The hand's three fingers always close together. Design their first joints, 400 sets a year, fit for either hand.

Datum: knuckle axis, x along the finger, z toward its back. Fingers are 23 mm apart. A fixed 5 mm pin is the knuckle; palm lugs of 6.5 mm radius hold it on both sides of each finger, leaving 13.6 mm between them. At x 60 a 3 mm pin carries three fingertips, each 12 mm wide there. A 2 mm steel link runs down each finger's middle, up to z 12.4, and up to z 13.7 near the knuckle when the hand is open.

A 2 mm drive link pulls with up to 620 N on a pin, 4 mm across and 12 long, at (6.3, −9), in the middle of one outer finger: the left one on one hand, the right one on the other. Soft pads sit at z 1, each on two keys 3.5 mm thick and 10 long, at x 22 and 34. A cover plate with two 2.7 mm pegs, at x 35 and 11.5 to each side, closes the back at z 14.3.

Since the fingers never move apart, I make them one piece: three bones on a common back, 2 mm thick. One drive link then closes all three.

The slits for the links, the forked ends and the undercut key seats would need a costly mould with slides. Laser-melted AlSi10Mg gives them without a tool, and the tip and lever holes are reamed afterwards.

Both outer fingers have a lever, though each hand uses only one, so the same piece fits left and right. The lever is 13 mm wide with a 2.5 mm slit for the link. Its pin then presses with 620 / (4 × 9.5) = 16 MPa, under a tenth of the alloy's yield strength.

The driven finger's neck decides the material. Just ahead of the knuckle it is 5.5 mm thick and, without the slit, 10.5 mm wide, and the link pulls on an arm of 9 mm: 620 × 9 / (10.5 × 5.5² / 6) = 105 MPa. That is over twice what sintered nylon stands, but only about half of the 200 MPa or so at which the alloy yields. The piece weighs about 110 g, some 70 g more than in nylon.

Bare aluminium would gall on the knuckle pin, where nylon runs dry, so the knuckle holes are bored to 7 mm for dry-running bushes 5 × 7 × 5, one pressed in on each side of each slit. The link's pull presses on the driven finger's two with 620 / (2 × 5 × 5) = 12 MPa, which they bear easily.

The bushes turn freely on the knuckle pin; the tip and lever holes are 0.01 mm tight and grip theirs. Each finger is 21.5 mm wide and narrows to 13 mm between the lugs.

The part in CadQuery (millimetres):

```python
"""Fingers. The three first phalanges on their common back: x along them, z toward their back."""

import math
import cadquery as cq

PEG = 3
FINGER_L = 60
FINGER_PITCH = 23
FINGER_W = 21.5
FINGER_PLATE = (10, 61, 22)
FINGER_PAD_AT = (28, 1)
SLIT = 2.5
LEVER = 11
LEVER_ANGLE = 55
KNUCKLE_SEAT = 7  # for dry-running bushes 5 x 7 x 5, one on each side of each slit
LEVER_PIN, EYE_W, LUG_R = 4, 13, 6.5  # a lug of the palm carries the knuckle pin on each side of each finger's eye
FINGER_BACK = 12.5
KEY_D = 3.5
KEY_L = 10
KEY_PITCH = 12
TIGHT = 0.01  # the reamed holes' grip on their pins, in laser-melted AlSi10Mg


def polar(r, angle, centre=(0, 0)):
    return (centre[0] + r * math.cos(math.radians(angle)), centre[1] + r * math.sin(math.radians(angle)))


FINGER_YS, FINGERS_HALF = (-FINGER_PITCH, 0, FINGER_PITCH), FINGER_PITCH + FINGER_W / 2


def row(part, ys=FINGER_YS):
    """Copies of a part at those y."""
    return cq.Workplane(obj=cq.Compound.makeCompound([part.val().translate(cq.Vector(0, y, 0)) for y in ys]))


def slot(x0, x1, z0, z1, width):
    """A box between those limits, centred on y = 0."""
    return cq.Workplane("XY").box(x1 - x0, width, z1 - z0).translate(((x0 + x1) / 2, 0, (z0 + z1) / 2))


def pad_keys(u, base):
    """The two round keys by which a pad snaps into its finger."""
    ats = (u - KEY_PITCH / 2, u + KEY_PITCH / 2)
    rounds = cq.Workplane("XZ").pushPoints([(at, base + KEY_D / 2) for at in ats]).circle(KEY_D / 2).extrude(KEY_L / 2, both=True)
    necks = cq.Workplane("XZ").pushPoints([(at, base + 0.25) for at in ats]).rect(2.4, 1.5).extrude(KEY_L / 2, both=True)
    return rounds.union(necks)


def finger_plate(z, thickness, inset=0):
    start, end, r = FINGER_PLATE
    return (
        cq.Workplane("XY", origin=((start + end) / 2, 0, z))
        .rect(end - start - 2 * inset, 2 * (FINGERS_HALF - inset))
        .extrude(thickness)
        .edges("|Z")
        .fillet(r - inset)
    )


def cross_hole(centre, d):
    """A pin's hole through all the fingers."""
    return cq.Workplane("XZ").center(*centre).circle(d / 2).extrude(50, both=True)


bone = (
    cq.Workplane("XZ")
    .polyline([(0, FINGER_PAD_AT[1]), (FINGER_L + 4, FINGER_PAD_AT[1]), (FINGER_L + 4, 4), (58, FINGER_BACK), (14, FINGER_BACK), (0, 4)])
    .close()
    .extrude(FINGER_W / 2, both=True)
)
bone = bone.edges(cq.selectors.NearestToPointSelector((58, 0, FINGER_BACK))).fillet(8)
bone = bone.edges(cq.selectors.NearestToPointSelector((14, 0, FINGER_BACK))).fillet(10)
bone = bone.edges().filter(lambda e: abs(e.Center().y) > 1 and e.Center().z > 5).fillet(2.5)

knuckles = cq.Workplane("XZ").pushPoints([(0, 0), (FINGER_L, 0)]).circle(5.5).extrude(FINGER_W / 2, both=True)
lug_room = cq.Workplane("XZ").circle(LUG_R + 0.6).extrude((FINGER_PITCH - EYE_W) / 2, both=True)

lever = polar(LEVER, -LEVER_ANGLE)
touch = math.degrees(math.acos((5.4 - 4.2) / LEVER))
lever_arm = (
    cq.Workplane("XZ")
    .moveTo(*polar(5.4, -LEVER_ANGLE + touch))
    .threePointArc(polar(5.4, 180 - LEVER_ANGLE), polar(5.4, -LEVER_ANGLE - touch))
    .lineTo(*polar(4.2, -LEVER_ANGLE - touch, lever))
    .threePointArc(polar(4.2, -LEVER_ANGLE, lever), polar(4.2, -LEVER_ANGLE + touch, lever))
    .close()
    .extrude(EYE_W / 2, both=True)
)

fingers = (
    row(bone)
    .union(row(knuckles))
    .cut(row(lug_room, [k * FINGER_PITCH for k in (-1.5, -0.5, 0.5, 1.5)]))
    .union(row(lever_arm, FINGER_YS[::2]))
    .cut(row(slot(-10, 70, -20, 20, SLIT)))
    .cut(row(slot(50, 70, -20, 20, 2 * 6.3)))
    .union(finger_plate(FINGER_BACK - 0.2, 2, 0.5))
    .cut(row(slot(0, 38, 0, 20, SLIT)))
    .cut(row(pad_keys(*FINGER_PAD_AT)))
    .cut(cross_hole((0, 0), KNUCKLE_SEAT))
    .cut(cross_hole((FINGER_L, 0), 3 - TIGHT))
    .cut(cross_hole(lever, LEVER_PIN - TIGHT))
)
pegs = (
    cq.Workplane("XY", origin=(0, 0, FINGER_BACK + 1.8))
    .pushPoints([(35, y / 2) for y in FINGER_YS[::2]])
    .circle(PEG / 2)
    .extrude(-1.8)
)

result = fingers.cut(pegs)
```
